Two landing skids under a drone need tying together so they can't spread. Design the bar between them.

Measure from the middle of the bar. The skids are 28 mm tubes whose axes cross the bar's line at 278.7 mm to each side, at about 80° to it. On each sits a split clamp with a 22 mm round bore, which reaches 46 mm inward from the skid's axis. An M4 bolt goes right through clamp and bar, 35 mm from that axis; the two bolts are parallel. The bar must not touch the skids, because the clamps have to close on them.

If one skid catches the ground in a drifting landing, 235 N runs along the bar. It is close to the ground, in mud and spray, and every gram counts. 2,000 a year.

The clamps ask for a 22 mm round bar, and mass asks for a hollow one. A sawn length of 6061-T6 tube with a 1.2 mm wall does it, with no tooling beyond a drill jig.

It is 523.5 mm long, so each end stops 17 mm from the skid's axis. Because the skid crosses at 80°, the bar's rim comes closest on one side, and is still 0.8 mm clear there. That leaves 29 mm inside each clamp.

One 4.5 mm hole crosses the tube 18 mm from each end for the M4 bolt. At 235 N the bolt presses on the two walls with 235 / (2 × 4 × 1.2) = 24 MPa, and the drilled section sees less than 4 MPa. The landing load is therefore light work for this tube. Anodising protects it from mud and spray.

The part in FreeCAD (millimetres):

```python
"""Crossbar."""

from math import radians, sin

import FreeCAD as App
import Part
from FreeCAD import Vector

SIDES = (1, -1)
CLEAR = {3: 3.4, 4: 4.5, 5: 5.5, 6: 6.6}  # ISO 273 clearance holes
SPLAY = 14.5
BAR_WALL = 1.2
FOOT_X = 294
BAR_D, BAR_RISE, BAR_START = 22, 61, 17
TEE_SCREWS = [(0, 18.5, 45), (35, 14.2, 35)]  # along the crossbar, height of the boss, length
TEE_X = FOOT_X - BAR_RISE * sin(radians(SPLAY))

half = TEE_X - BAR_START
start, along = Vector(-half, 0, 0), Vector(1, 0, 0)
bar = Part.makeCylinder(BAR_D / 2, 2 * half, start, along)
bore = Part.makeCylinder(BAR_D / 2 - BAR_WALL, 2 * half, start, along)
holes = [
    Part.makeCylinder(CLEAR[4] / 2, 2 * BAR_D, Vector(s * (TEE_X - x), 0, -BAR_D))
    for s in SIDES
    for x, _, _ in TEE_SCREWS[1:]
]

result = bar.cut(bore).cut(holes)
Part.show(result)
```
